When a child twists a toy robot's torso, a click clutch must give way before the gears do, and this is its driving half, 100,000 a year. It sits on a 3 mm steel shaft with a flat 0.5 mm deep, with one end against a 7 mm gearbox journal; 3.2 mm further along it faces an acetal pinion's 10 mm disc, which carries six radial ridges, 0.8 mm high with 45 degree flanks, from 2.6 to 4.7 mm radius. A spring presses the pinion on with 5.8 N, rising to 7.3 N as it lifts, slip is wanted at about 37 mN m, and the pinion, not this piece, moves along the shaft.

Six grooves match the pinion's ridges with 0.03 mm of play, so they seat fully and release together. With 45° flanks, a mean radius of 3.65 mm, 6.5 N of spring and friction of 0.2, slip comes at 6.5 × 3.65 × 1.5 = 36 mN m.

Acetal on acetal, lightly greased, stands the clicking, and the mould gives the grooves their form without cutting. The disc is 10 mm across and 2 mm thick, so more than 1 mm remains under the grooves. Behind it a 7 mm hub makes up the 3.2 mm and rests on the journal, which takes the spring's thrust.

The bore has a flat to match the shaft's and is 0.08 mm tight, so the torque goes through the flat and the dog stays where it is pushed.

The part in FreeCAD (millimetres):

```python
"""Clutch dog. Z = 0 is the grooved face toward the pinion; the hub's end, at Z = 3.2, rests on the journal."""

import FreeCAD as App
import Part
from FreeCAD import Vector

SHAFT_D = 3
PRESS = 0.08
FLAT = 0.5
JOURNAL_D = 7
CLUTCH_D = 10
CLUTCH_DOG_L = 3.2
CLUTCH_TEETH = 6
CLUTCH_RISE = 0.8


def bore(d, z0, z1):
    """A through hole with a lead-in at both ends."""
    lead = [(0, z0), (d / 2 + 0.2, z0), (d / 2, z0 + 0.3), (d / 2, z1 - 0.3), (d / 2 + 0.2, z1), (0, z1)]
    profile = Part.Face(Part.makePolygon([Vector(r, 0, z) for r, z in lead + lead[:1]]))
    return profile.revolve(Vector(0, 0, 0), Vector(0, 0, 1), 360)


def keyed_bore(d, z0, z1):
    """The same for a shaft with a flat, which faces +X."""
    flat = d / 2 - FLAT
    lead = [(-d, z0), (flat + 0.2, z0), (flat, z0 + 0.3), (flat, z1 - 0.3), (flat + 0.2, z1), (-d, z1)]
    profile = Part.Face(Part.makePolygon([Vector(x, -d, z) for x, z in lead + lead[:1]]))
    keep = profile.extrude(Vector(0, 2 * d, 0))
    return bore(d, z0, z1).common(keep)


def clutch_teeth(play, outer):
    """Radial ridges of 45 degrees that stand on Z = 0."""
    foot, top = CLUTCH_RISE + 0.5 + play, CLUTCH_RISE + play
    section = [(-foot, -0.3), (foot, -0.3), (0.2, top), (-0.2, top)]
    profile = Part.Face(Part.makePolygon([Vector(2.6 - 3 * play, y, z) for y, z in section + section[:1]]))
    ridge = profile.extrude(Vector(outer - 2.6 + 3 * play, 0, 0))
    return [ridge.rotated(Vector(0, 0, 0), Vector(0, 0, 1), 360 * k / CLUTCH_TEETH) for k in range(CLUTCH_TEETH)]


dog = Part.makeCylinder(CLUTCH_D / 2, 2)
dog = dog.fuse(Part.makeCylinder(JOURNAL_D / 2, CLUTCH_DOG_L - 1, Vector(0, 0, 1)))
dog = dog.cut(clutch_teeth(0.03, CLUTCH_D))
dog = dog.cut(keyed_bore(SHAFT_D - PRESS, 0, CLUTCH_DOG_L))

result = dog
Part.show(result)
```
